A hardened steel pin, 2.0 mm in diameter, carries two gear clusters in a small servo. Its ends would dig into the ABS case, so each end needs a piece between pin and plastic. The same piece must serve both ends: 200,000 a year.

Each seat in the plastic is a blind hole 4.8 mm across and 1.7 mm deep, with a 0.2 mm lead-in at its mouth. A smaller pocket in its floor takes the end of the pin. The pin is slipped in by hand during assembly and does not need to turn.

The end of a steel gear cluster runs against the open side, and must not touch the plastic round it. The worst sideways load at one end is 115 N, at stall. Keep the pressure on the ABS below 20 MPa.

The load has to reach the plastic over the full width of the seat, so this is a plain thick-walled sleeve. The seat's lead-in and the sleeve's 0.1 mm chamfer leave 1.4 mm of length to bear: 115 / (4.8 x 1.4) = 17 MPa, under the 20 allowed.

It is turned from brass C360, which cuts quickly and runs well against the steel cluster. The outside is 4.83 mm, a 0.03 mm press, and knurled to grip; a 0.1 mm chamfer leads it in. The bore is 2.01 mm, so the pin slips in by hand with little play.

At 1.8 mm long the sleeve stands 0.1 mm out of its 1.7 mm seat. The cluster therefore rubs on brass and clears the case. A small countersink at that end guides the pin.

CAD program (CadQuery, mm):

```python
"""Pin bush."""

import cadquery as cq

PIN_D = 2.0
PIN_BORE = PIN_D + 0.01
PIN_BUSH_SEAT = 4.8
PIN_BUSH_L = 1.8
LEAD_IN = 0.1
PRESS = 0.03
seat_d = PIN_BUSH_SEAT
length = PIN_BUSH_L
bore = PIN_BORE

sleeve = (
    cq.Workplane("XY")
    .circle((seat_d + PRESS) / 2)
    .extrude(length)
    .faces("<Z")
    .edges()
    .chamfer(LEAD_IN)
    .faces(">Z")
    .workplane()
    .cskHole(bore, bore + 2 * LEAD_IN, 90)
)

result = sleeve
```
